Design the rotating top of an outrunner motor for a drone, 2,000 a year. Depths are from its top face.

The propeller hub bolts on top with four M4 at (±14, ±11). A 12 mm shaft is pressed in from above, and its 18 mm head stays on the top face. Below, the bell must land on a bearing's inner ring, 17 mm across, at a depth of 14 mm, and clear the outer ring. A steel magnet ring, 120 mm outside and 117 inside, hangs from the rim with its upper edge 3 mm down. Besides adhesive it gets three 3 × 8 mm spring pins, driven inward through it. The windings reach up to 12 mm below the top face and need cooling air.

It turns at up to 3,800 rpm, with 370 N of thrust and 15.5 N m. Magnets and shaft must run true to each other. Dust and spray get in.

Thrust goes from hub to shaft near the middle, so the outer part carries only torque and the magnets. That allows a wheel: a 10 mm plate with six large vents between 25 and 52 mm radius. It clears the windings by 2 mm.

The six spokes are 7 mm wide. At 52 mm radius 15.5 N m puts 50 N on each, which bends it by about 16 MPa at its inner end, 27 mm further in. 6061-T6 has plenty in hand, and it is light and machines cleanly.

The shaft's bore and the 116.9 mm spigot for the magnet ring are turned in one chucking, so they run true to each other. The spigot laps the ring by 7 mm under a 3 mm shoulder. A boss 16.5 mm across reaches down to the inner ring and stays clear of the outer one.

The rim is only 6.5 mm wide, and a pin reaches 6.5 mm past the ring. The three pin holes therefore lie on every second spoke, where there is metal behind them.

CAD program (FreeCAD, mm):

```python
"""Motor bell. z runs up the shaft's axis, and the top face lies at z = 92."""

import math
import FreeCAD as App
import Part
from FreeCAD import Vector

BELL_D = 120
BELL_LOW = 82
BELL_Z = 89
BELL_TOP = 92
RING_PINS, RING_PIN, RING_PIN_Z = 3, (3, 8), 85.5
SHAFT_D = 12
BEARING_W = 8
UPPER_BEARING_Z = 70
VENTS = 6
VENT = (25, 52, 7, 5.5)
HUB_SCREWS = (14, 11)
Z = Vector(0, 0, 1)


def way(bearing):
    b = math.radians(bearing)
    return Vector(math.cos(b), math.sin(b), 0)


def four(x, y):
    return [(x, y), (-x, y), (-x, -y), (x, -y)]


def turned(profile):
    """The solid of a (radius, length) profile about z."""
    points = [Vector(r, 0, z) for r, z in profile]
    face = Part.Face(Part.makePolygon(points + points[:1]))
    return face.revolve(Vector(0, 0, 0), Z, 360)


BELL_BOSS_Z = UPPER_BEARING_Z + BEARING_W
BELL_UNDERSIDE = [(8.25, BELL_BOSS_Z), (8.25, BELL_LOW), (BELL_D / 2 - 2.05, BELL_LOW), (BELL_D / 2 - 1.55, BELL_LOW + 0.5), (BELL_D / 2 - 1.55, BELL_Z), (BELL_D / 2, BELL_Z)]
BELL_CROWN = [(BELL_D / 2 - 3, BELL_TOP), (BELL_D / 2, BELL_TOP - 2)]


def bell_vent():
    inner, outer, spoke, corner = VENT
    sides = []
    inner_ends, outer_ends = [], []
    for s in (-1, 1):
        # along the middle of the spoke, and from there into the vent
        along = way(s * 180 / VENTS)
        across = Vector(s * along.y, -s * along.x, 0)
        corners, side_ends = [], []
        for radius, sign, ends in ((inner, 1, inner_ends), (outer, -1, outer_ends)):
            offset = spoke / 2 + corner
            reach = math.sqrt((radius + sign * corner) ** 2 - offset ** 2)
            centre = along * reach + across * offset
            on_side = along * reach + across * (spoke / 2)
            on_circle = centre * (radius / centre.Length)
            middle = (on_side + on_circle) * 0.5 - centre
            middle = centre + middle * (corner / middle.Length)
            corners.append(Part.Arc(on_side, middle, on_circle).toShape())
            side_ends.append(on_side)
            ends.append(on_circle)
        sides.append([corners[0], Part.LineSegment(*side_ends).toShape(), corners[1]])
    inner_arc = Part.Arc(inner_ends[0], Vector(inner, 0, 0), inner_ends[1]).toShape()
    outer_arc = Part.Arc(outer_ends[0], Vector(outer, 0, 0), outer_ends[1]).toShape()
    # once around the vent, out along one spoke and back along the next
    return Part.Face(Part.Wire([*sides[0], outer_arc, *sides[1][::-1], inner_arc]))


def ring_pin_holes():
    """Through the magnet ring into every second spoke of the bell."""
    d, depth = RING_PIN[0], RING_PIN[1] + 0.5
    holes = []
    for k in range(RING_PINS):
        out = way(360 * k / RING_PINS + 180 / VENTS)
        at = out * (BELL_D / 2) + Z * RING_PIN_Z
        holes.append(Part.makeCylinder(d / 2, depth + 1, at + out, -out))
        holes.append(Part.makeCone(d / 2, 0, 0.3 * d, at - out * depth, -out))
    return holes


def make_motor_bell():
    bell = turned([(SHAFT_D / 2, BELL_BOSS_Z + 0.5), (SHAFT_D / 2 + 0.5, BELL_BOSS_Z), *BELL_UNDERSIDE, *BELL_CROWN[::-1], (SHAFT_D / 2 + 0.5, BELL_TOP), (SHAFT_D / 2, BELL_TOP - 0.5)])
    vent = bell_vent().translated(Z * BELL_TOP).extrude(Z * -15)
    bell = bell.cut([vent.rotated(Vector(0, 0, 0), Z, 360 * k / VENTS) for k in range(VENTS)])
    # M4 threads, right through the hub
    screws = [Part.makeCylinder(4 / 2, 12 + 1, Vector(x, y, BELL_TOP + 1), -Z) for x, y in four(*HUB_SCREWS)]
    return bell.cut(screws + ring_pin_holes())


result = make_motor_bell()
Part.show(result)
```
